This is one long side of a heated ultrasonic bath with alkaline cleaner at 60 °C. Datum: the underside of the tank's floor and the middle of the tank, seen from outside.

- The floor is 2.5 mm sheet. A sludge trough crosses it, 130 mm wide outside and 50 mm deep, centred 17 mm to the left. This wall must close its end.
- The end walls are 2 mm thick, with wet faces 950 mm apart, and butt against this wall. Their rims turn outward at 640 mm.
- An overflow trough of 1.5 mm sheet, 40 mm wide, runs along the right end wall from 488 to 550 mm up. It is welded to this wall, which closes its end, and the float lies in it.
- Liquid stands at 554 mm, and at up to 610 mm while a die and the lid are both in it.
- Pipes to be welded in: 25 mm at 195 mm left and right, 310 mm up, holding a 12 kg transducer box; 27 mm at 455 mm right, 518 mm up, for a float; 56 mm at 17 mm left, 14 mm below the datum, for draining.
- 12 a year.

Warm cleaner and cavitation rule out a coated wall, so this is bare 304 sheet. At 2 mm it welds well to the neighbouring sheets. It is laser cut, folded once, TIG welded into the tank and passivated.

The sheet is 954 mm wide, so it covers the edges of both end walls. A tongue 125 mm wide reaches down between the trough's 2.5 mm sides and closes its end. The corners of tongue and wall are rounded to follow the floor's bends, which keeps the weld gap even.

The free top edge would be limp. It is folded outward into a rim that reaches 16 mm from the wet face, with its top at 640 mm. The rim is longer than the wall at each end, so that it closes the corners with the other rims.

Each hole is 0.4 mm larger than its pipe, enough to slip the pipe in for welding. The drain hole sits mostly in the tongue, since sludge water collects there.

CAD program (build123d, mm):

```python
"""Tank far wall."""

from build123d import *

WELD_GAP = 0.4  # on the diameter of a hole that a pipe is welded into
TANK_REAR = 730
TANK_L = 996
TANK_Z = 200
TANK_T = 2
JACKET = 23
TANK_X = TANK_REAR + TANK_L / 2
WET_L = TANK_L - 2 * JACKET
WET_TOP = 840
WET_RIM = 16
TROUGH_W = 40
SUMP_X = 1245
SUMP_W = 130
SUMP_Z = 150
FLOOR_T, OUTLET_Z = 2.5, 186  # the drain valve is at the far end of the trough
BOX_Z = 510
CONDUIT_PITCH = 390
SLEEVE_D = 25
SOCKET_D = 27
OVERFLOW_Z = 718
OVERFLOW_D = 56
SIDES = (-1, 1)
ON = (Align.CENTER, Align.CENTER, Align.MIN)
CONDUITS = [(s * CONDUIT_PITCH / 2, BOX_Z, SLEEVE_D) for s in SIDES]
LEVEL_PORT = ((WET_L - TROUGH_W) / 2, OVERFLOW_Z, SOCKET_D)  # the bath's float lies inside the overflow trough
FAR_PORTS = [*CONDUITS, LEVEL_PORT, (TANK_X - SUMP_X, OUTLET_Z, OVERFLOW_D)]


def outline(plane, *points):
    with BuildSketch(plane) as sketch:
        Polygon(*points, align=None)
    return sketch.sketch


def rounds(d, z, spots=((0, 0),), plane=Plane.XY, mode=Mode.ADD):
    """Round bosses between two heights above the plane."""
    with Locations(*(plane.location * Pos(u, v, min(z)) for u, v in spots)):
        Cylinder(d / 2, abs(z[1] - z[0]), align=ON, mode=mode)


def holes(d, z, spots=((0, 0),), plane=Plane.XY):
    rounds(d, z, spots, plane, Mode.SUBTRACT)


def strip(plane, t, *points, r=None):
    """The section of a folded sheet that lies left of the line through the points; inner radius r, or one thickness."""
    r, line = r or t, [Vector(p) for p in points]
    ways = [(b - a).normalized() for a, b in zip(line, line[1:])]
    lefts = [Vector(-w.Y, w.X) for w in (ways[0], *ways, ways[-1])]
    back = [p + (a + b) * (t / (1 + a.dot(b))) for p, a, b in zip(line, lefts, lefts[1:])]
    with BuildSketch(plane) as sketch:
        Polygon(*line, *back[::-1], align=None)
        for p, q, a, b in zip(line[1:], back[1:], ways, ways[1:]):
            inner, outer = (q, p) if a.cross(b).Z > 0 else (p, q)
            fillet(sketch.vertices().sort_by_distance(inner)[0], r)
            fillet(sketch.vertices().sort_by_distance(outer)[0], r + t)
    return sketch.sketch


def flange(start, end, t, height, ear=0):
    """A flange folded up on the right of the edge from start to end; past the bend it is an ear wider at each end."""
    along = Vector(end) - Vector(start)
    way = along.normalized()
    plane = Plane(Vector(end), x_dir=(way.Y, -way.X, 0), z_dir=-way)
    extrude(strip(plane, t, (-t, 0), (2 * t, 0), (2 * t, height)), along.length, dir=-way)
    if ear:
        extrude(outline(plane.offset(-ear), (t, 2 * t), (2 * t, 2 * t), (2 * t, height), (t, height)), along.length + 2 * ear, dir=-way)


def pierce(ports, t):
    for u, z, d in ports:
        holes(d + WELD_GAP, (0, t), [(u, z - TANK_Z)])


width = WET_L + 2 * TANK_T
ports = FAR_PORTS
ear = WET_RIM - TANK_T
sump = TANK_X - SUMP_X

top = WET_TOP - TANK_Z - 2 * TANK_T
with BuildPart() as part:
    with BuildSketch() as sketch:
        with Locations((0, FLOOR_T)):
            Rectangle(width, top - FLOOR_T, align=(Align.CENTER, Align.MIN))
        if sump is not None:
            with Locations((sump, FLOOR_T)):
                Rectangle(SUMP_W - 2 * FLOOR_T, TANK_Z - SUMP_Z, align=(Align.CENTER, Align.MAX))
            fillet(sketch.vertices().group_by(Axis.Y)[1].sort_by(Axis.X)[1:3], 2 * FLOOR_T)
            fillet(sketch.vertices().group_by(Axis.Y)[0], FLOOR_T)
    extrude(amount=TANK_T)
    flange((width / 2, top), (-width / 2, top), TANK_T, WET_RIM, ear)
    pierce(ports, TANK_T)

result = part.part
```
